Inside a robot forearm, a greased spur pair runs right beside a dry toothed belt, and this part keeps the grease on the gears. Measured from the front face of the forearm's rear wall, the gears lie at 3 to 20 mm and the belt pulley begins at 25 mm. The wheel is 95 mm across on the shaft axis; the pinion is 50 mm across and 67.5 mm to one side.

The pulley's 52 mm hub reaches back to 21 mm and turns at up to about 2,800 rpm. The part goes onto the shafts before the wheel and travels in with them through a 224 mm opening; afterwards the wall can be reached only from behind. Two 132 mm motor openings in that wall are centred 150 mm either side of the pinion. Two 6.6 mm screw holes, counterbored from behind to leave 7 mm of wall, lie 42 mm from the shaft axis toward the pinion and 44 mm to either side. It carries no load; 1,000 are needed a year.

Only 5 mm separates the gears from the pulley, so the cover's floor is 2 mm thick with 1.5 mm of air on each side. A floor that thin, held flat in that gap, is why I mill the cover from 6061 plate instead of casting it.

It is a 23.5 mm deep cup with two overlapping round rooms, 101 and 56 mm across, 3 mm clear of the tooth tips all round. The outline follows them with walls of about 4.5 mm. Its farthest corner is under 102 mm from the shaft axis, so it passes the 224 mm opening, and it stays clear of the motor openings.

A 53.5 mm hole lets the hub turn with 0.75 mm of gap. Two M6 threads, 12 mm deep, open toward the wall, so the screws go in from behind. The rim is flat and takes sealant.

CAD program (CadQuery, mm):

```python
"""Spur cover. Z runs forward along the shafts' axis; the front face of the forearm's rear wall lies at z = -183."""

import math
import cadquery as cq

DRILL_POINT = 140
PITCH = {3: 0.5, 4: 0.7, 5: 0.8, 6: 1, 8: 1.25, 10: 1.5, 12: 1.75, 16: 2, 20: 2.5, 24: 3}

ARM_REAR = -205
REAR_WALL = 22
MODULE = 2.5
A6_WHEEL_TEETH = 36
A6_PINION_TEETH = 18
MOTOR_RISE = MODULE * (A6_WHEEL_TEETH + A6_PINION_TEETH) / 2
A5_HUB = dict(d=52)
SPUR_COVER = dict(rear=ARM_REAR + REAR_WALL, front=-159.5, floor=2, room=3, gap=0.75)  # keeps the grease on the spur pair and off the belts; gap: round the pulley's hub
SPUR_COVER_SIDE = [(-55, 23), (-23, 55), (48, 55), (100, 18)]  # from the shafts' axis, X toward the pinion
SPUR_COVER_SPOTS = [(42, -44), (42, 44)]


def point(d):
    return d / 2 / math.tan(math.radians(DRILL_POINT / 2))


def tapped(d, mouth, floor):
    """A thread from mouth up to floor; its core hole goes two pitches further."""
    pitch = PITCH[d]
    core, end = d - pitch, floor + 2 * pitch
    return (
        cq.Workplane("XZ")
        .polyline([(0, end + point(core)), (core / 2, end), (core / 2, floor), (d / 2, floor), (d / 2, mouth), (0, mouth)])
        .close()
        .revolve(360, (0, 0, 0), (0, 1, 0))
    )


def tip_d(teeth):
    return MODULE * (teeth + 2)


def make_spur_cover():
    rear, front = SPUR_COVER["rear"], SPUR_COVER["front"]
    floor = front - SPUR_COVER["floor"]
    room = SPUR_COVER["room"]
    base = cq.Workplane("XY", origin=(0, 0, rear))

    # outline
    cover = (
        base.polyline(SPUR_COVER_SIDE + [(x, -y) for x, y in SPUR_COVER_SIDE[::-1]])
        .close()
        .extrude(front - rear)
        .edges("|Z")
        .fillet(12)
    )

    # wheel room
    cover = cover.cut(base.circle(tip_d(A6_WHEEL_TEETH) / 2 + room).extrude(floor - rear))

    # pinion room
    cover = cover.cut(base.center(MOTOR_RISE, 0).circle(tip_d(A6_PINION_TEETH) / 2 + room).extrude(floor - rear))

    # hub way
    hub_way = cq.Workplane("XY", origin=(0, 0, floor - 1)).circle(A5_HUB["d"] / 2 + SPUR_COVER["gap"])
    cover = cover.cut(hub_way.extrude(front - floor + 2))

    # cover screws
    screw = tapped(6, rear, rear + 12)
    for x, y in SPUR_COVER_SPOTS:
        cover = cover.cut(screw.translate((x, y, 0)))
    return cover


result = make_spur_cover()
```
